These pads guide the rear end of a boom's inner tube inside the outer one. The gap between the tubes is 9 mm on every side, and a shim, normally 1 mm, goes under each pad to suit the tubes as rolled.

One pad sits on each of the inner tube's four faces, 45 mm from its rear end, and a fifth on top at 115 mm. Each has one M6 thread in the 8 mm wall, and the narrowest face is flat over 68 mm. The two top pads share about 16 kN when the boom is right out. They slide up to 750 mm at 58 mm/s on bare steel, with no sure supply of grease. At five to a machine, that makes 1,000 a year.

Acetal slides on steel without grease and takes the pressure, so each pad is a disc turned from rod and parted off. A round pad needs no lining up on its single screw. At 60 mm it fits the 68 mm flat, and 8 kN on about 2400 mm2 of running face gives 3.3 MPa.

With a 1 mm shim, a thickness of 7.8 mm leaves 0.2 mm of play at each side. The countersunk M6 screw lies 2 mm under the running face, so the pad can wear that far before steel touches steel. A 1.5 mm chamfer round the running face helps it ride over scale and weld spatter. Thicker shims take up the play as a pad wears, but they lift the screw with it, so a pad must be replaced before it is down to 5.8 mm, whatever its shim.

The part in build123d (millimetres):

```python
"""Tail pad."""

import math
from collections import namedtuple
from build123d import *

CLEAR = {3: 3.2, 4: 4.5, 5: 5.5, 6: 6.6, 8: 9, 10: 11, 12: 13.5}
PAD_D = 60
PAD_T = 7.8
PAD_SINK = 2
Eye = namedtuple("Eye", "x y r")


def polar(r, degrees, centre=(0, 0)):
    return centre[0] + r * math.cos(math.radians(degrees)), centre[1] + r * math.sin(math.radians(degrees))


def bearing_of(a, b):
    return math.degrees(math.atan2(b[1] - a[1], b[0] - a[0]))


def outline(*corners):
    """A face from its corners, anticlockwise: (x, y), (x, y, corner radius), or an Eye that the outline wraps round."""
    runs = []
    for a, b in zip(corners, corners[1:] + corners[:1]):
        ra, rb = (c.r if isinstance(c, Eye) else 0 for c in (a, b))
        normal = bearing_of(a, b) - math.degrees(math.acos((ra - rb) / math.dist(a[:2], b[:2])))
        runs.append([Vector(*polar(ra, normal, a)), Vector(*polar(rb, normal, b))])
    ways = [(b - a).normalized() for a, b in runs]
    arcs = []
    for k, corner in enumerate(corners):
        if len(corner) == 3 and corner[2]:
            if not isinstance(corner, Eye):
                cut = corner[2] * math.tan(math.radians(ways[k - 1].get_angle(ways[k])) / 2)
                runs[k - 1][1] -= ways[k - 1] * cut
                runs[k][0] += ways[k] * cut
            arcs.append(k)
    edges = [Edge.make_line(a, b) for a, b in runs] + [Edge.make_tangent_arc(runs[k - 1][1], ways[k - 1], runs[k][0]) for k in arcs]
    return Face(Wire.combine(edges)[0])


def spun(*profile):
    """Revolves a profile of (radius, z) about z."""
    revolve(Plane.XZ * outline(*profile), Axis.Z)


sink, r, head = 6.72, CLEAR[6] / 2, PAD_T - PAD_SINK  # ISO 10642 M6, under the running face
with BuildPart() as pad:
    spun((r, 0), (PAD_D / 2, 0), (PAD_D / 2, PAD_T - 1.5), (PAD_D / 2 - 1.5, PAD_T), (sink, PAD_T), (sink, head), (r, head - sink + r))

result = pad.part
```
